A drone's camera dock floats on four rubber balls. Design the frame that carries the balls on two 10 mm rails. Datum: midway between the rails, on their axes, at the aircraft's middle; y runs rearward.

- Rails: x = ±61. Free length: y = -76 to -20. The front saddle, which holds them, ends at y = -76, but between x = ±41 its back lies at y = -82.
- Balls: at x = ±41, y = -67 and x = ±36, y = 14. Each snaps by a 7 mm neck into a 2 mm plate whose top is 7 mm below the axes. They are 14 mm across and sway 2.5 mm.
- Dock: its middle hangs between x = ±26.5, from y = -69 to 21. Its front arms end at y = -60, 3 to 5 mm above the axes.
- Battery: its top is 12 mm below the axes, from y = -17 back. Its cage reaches in to x = ±46.5.

A hard landing puts 25 N on the balls, mostly the front pair. Loading the camera pushes the dock rearward, which the balls alone shouldn't take. 60 a year.

The rear balls stand over the battery, where the frame can't reach the rails. So it clamps on the rails in front and sends two tails back. PA12, laser-sintered, makes shelves, ribs and clamps in one piece.

The shelves are 2 mm thick, as the balls' necks ask, and lie 3 mm above the battery. A plate that thin would bend as a tail, so a rib 2 mm thick and 9 mm high runs along each outer edge. The tails end at x = 45.5, 1 mm clear of the cage. A crossbar at each end ties both halves together and leaves the middle open for the dock.

Beside the rear balls, from y = 4.5 back, the ribs are only 4 mm high and stay below the balls' bulge. At 9 mm they would stand only 0.5 mm from the balls, which would touch them once the dock sways about 1 mm sideways, not 2.5 mm. The tails' ends carry little and stay stiff enough: with 6 N on each rear ball, a quarter of the hard landing, the low part bends by less than 0.1 mm.

On each rail two plain eyes with a 10.4 mm bore align the frame, and one slit eye between them grips, with one M3 screw into a brass insert.

Behind each front ball stands a wall 14 mm high. The dock's arm meets it after 2.5 mm, so a push on the camera goes into the frame and doesn't overstretch the balls.

CAD program (FreeCAD, mm):

```python
"""Dock frame. Clamped on the rails behind the front saddle; the damping balls stand on its two shelves, whose ribbed tails reach back over the battery. z counts from the ground, so the rails' axes lie at z = 217.5"""

import math

import FreeCAD as App
import Part
from FreeCAD import Vector

RAIL_D = 10
PLAY = 0.2  # round printed pieces
LEAD_IN = 0.5
M3_HOLE = 3.4
M3_INSERT = 4
INSERT_L = 4
RAIL_X = 61
RAIL_Z = 217.5
SADDLE_OUT = 94
SADDLE_D = 18
SADDLE_CAP_X = 41
SADDLE_SLIT = 0.8
RAIL_EYE_R, RAIL_EYE_W = 9, 8  # of the dock frame and the cage
PINCH_IN, PINCH_UP, PINCH_LUG = 10.5, 4, 4  # a pinch eye's screw from the rail, its head above the rail, and the lug round it
DOVETAIL_HALF = 30
BALL_D = 14
BALL_H = 10
BALL_NECK = 7
BALL_SEAT = 2
BALL_ROWS = ((41, -67), (36, 14))  # x and y of a firm pair, 5 N/mm each, and of a soft pair, 1.5 N/mm, over the battery: on them 0.44 kg bounce at 27 Hz and nod at 12 to 16
SWAY = 2.5  # room round all that rides on the balls
WEB_T, FRAME_BAR, FRAME_RIB, FRAME_PINCH_Y = 3, (6, 6), (2, 9, 4), -50  # a rib's thickness, its height, and its height beside the rear balls
CAGE_Y = 28
CAGE_L = 96
X, Y, Z = Vector(1, 0, 0), Vector(0, 1, 0), Vector(0, 0, 1)


def rims(part, radius):
    """The round edges of that radius."""
    return [e for e in part.Edges if isinstance(e.Curve, Part.Circle) and abs(e.Curve.Radius - radius) < 1e-4]


HANGER_SEAT = INSERT_L + 1  # depth of an insert's seat
PINCH_SCREW, PINCH_INSERT = Vector(-PINCH_IN, 0, PINCH_UP), Vector(-PINCH_IN, 0, HANGER_SEAT - RAIL_EYE_R)  # from the rail's axis


def rail_eye(width):
    """A plain eye round a rail that runs along y."""
    start = Vector(0, -width / 2, 0)
    eye = Part.makeCylinder(RAIL_EYE_R, width, start, Y)
    eye = eye.cut(Part.makeCylinder(RAIL_D / 2 + PLAY, width, start, Y))
    return eye.makeChamfer(LEAD_IN, rims(eye, RAIL_D / 2 + PLAY))


def pinch_eye():
    """An eye as its screw has drawn it onto the rail; the slit lug looks toward -x"""
    y = -RAIL_EYE_W / 2
    bottom = Vector(0, y, -RAIL_EYE_R)
    shoulder = Vector(-math.sqrt(RAIL_EYE_R**2 - PINCH_UP**2), y, PINCH_UP)
    lug_top = Vector(-PINCH_IN - PINCH_LUG, y, PINCH_UP)
    lug_bottom = Vector(-PINCH_IN - PINCH_LUG, y, -RAIL_EYE_R)
    outline = Part.Wire([
        Part.Arc(bottom, Vector(RAIL_EYE_R, y, 0), shoulder).toShape(),
        Part.LineSegment(shoulder, lug_top).toShape(),
        Part.LineSegment(lug_top, lug_bottom).toShape(),
        Part.LineSegment(lug_bottom, bottom).toShape(),
    ])
    eye = Part.Face(outline).extrude(Vector(0, RAIL_EYE_W, 0))
    eye = eye.cut(Part.makeCylinder(RAIL_D / 2, RAIL_EYE_W, Vector(0, y, 0), Y))
    eye = eye.makeChamfer(LEAD_IN, rims(eye, RAIL_D / 2))
    eye = eye.cut(Part.makeBox(2 * PINCH_IN, RAIL_EYE_W, SADDLE_SLIT, Vector(-2 * PINCH_IN, y, 0)))
    eye = eye.cut(Part.makeCylinder(3, RAIL_EYE_R, PINCH_SCREW))
    eye = eye.cut(Part.makeCylinder(M3_HOLE / 2, 2 * RAIL_EYE_R, Vector(-PINCH_IN, 0, -RAIL_EYE_R)))
    return eye.cut(Part.makeCylinder(M3_INSERT / 2, HANGER_SEAT, PINCH_INSERT, -Z))


FRAME_FRONT, FRAME_BACK, FRAME_LOW = SADDLE_D - SADDLE_OUT, CAGE_Y - CAGE_L / 2 - 3, RAIL_Z - RAIL_EYE_R
BALL_Z = FRAME_LOW + BALL_SEAT
(FRONT_BALL_X, FRONT_BALL_Y), (_, REAR_BALL_Y) = BALL_ROWS
BALL_ROOM = BALL_D / 2 + SWAY
FRAME_PINCHES = [App.Placement(Vector(x * RAIL_X, FRAME_PINCH_Y, RAIL_Z), App.Rotation(Z, 90 - 90 * x)) for x in (-1, 1)]
DOCK_TOP = BALL_Z + BALL_H + BALL_SEAT

inner, end, outer = DOVETAIL_HALF + 0.5, 5, RAIL_X - PINCH_IN - PINCH_LUG - 1
stop, tail, (rib, high, low) = FRONT_BALL_Y + BALL_ROOM, REAR_BALL_Y + BALL_ROOM, FRAME_RIB

points = [(inner, FRAME_FRONT), (RAIL_X, FRAME_FRONT), (RAIL_X, FRAME_BACK), (outer, FRAME_BACK), (outer, tail), (inner, tail)]
shelf = Part.Face(Part.makePolygon([Vector(x, y, FRAME_LOW) for x, y in points + points[:1]]))
shelf = shelf.extrude(Vector(0, 0, BALL_SEAT))
for x, y in BALL_ROWS:
    shelf = shelf.cut(Part.makeCylinder(BALL_NECK / 2, BALL_SEAT, Vector(x, y, FRAME_LOW)))
shelf = shelf.cut(Part.makeCylinder(M3_INSERT / 2, BALL_SEAT, Vector(RAIL_X - PINCH_IN, FRAME_PINCH_Y, FRAME_LOW)))

stop_l = outer - FRONT_BALL_X + BALL_NECK
side = shelf.multiFuse([
    Part.makeBox(rib, tail - stop, low, Vector(outer - rib, stop, FRAME_LOW)),
    Part.makeBox(rib, REAR_BALL_Y - BALL_ROOM - stop, high, Vector(outer - rib, stop, FRAME_LOW)),  # ends before the rear balls, so that they can sway
    Part.makeBox(stop_l, rib, DOCK_TOP - FRAME_LOW, Vector(outer - stop_l, stop, FRAME_LOW)),  # the dock backs onto this as the camera is pushed home
    Part.makeBox(RAIL_X - RAIL_EYE_R + rib - outer, rib, high - 1, Vector(outer, FRAME_BACK - rib, FRAME_LOW)),
]).removeSplitter()

bar_x = SADDLE_CAP_X - 0.5
parts = [
    side.mirror(Vector(0, 0, 0), X),
    Part.makeBox(2 * bar_x, *FRAME_BAR, Vector(-bar_x, FRAME_FRONT + 1 - FRAME_BAR[0], FRAME_LOW)),
    Part.makeBox(2 * outer, WEB_T, FRAME_BAR[1], Vector(-outer, tail, FRAME_LOW)),
]
for x in (-RAIL_X, RAIL_X):
    for y in (FRAME_FRONT + end / 2, FRAME_BACK - end / 2):
        parts.append(rail_eye(end).translated(Vector(x, y, RAIL_Z)))
for place in FRAME_PINCHES:
    parts.append(pinch_eye().transformed(place.toMatrix()))

result = side.multiFuse(parts).removeSplitter()
Part.show(result)
```
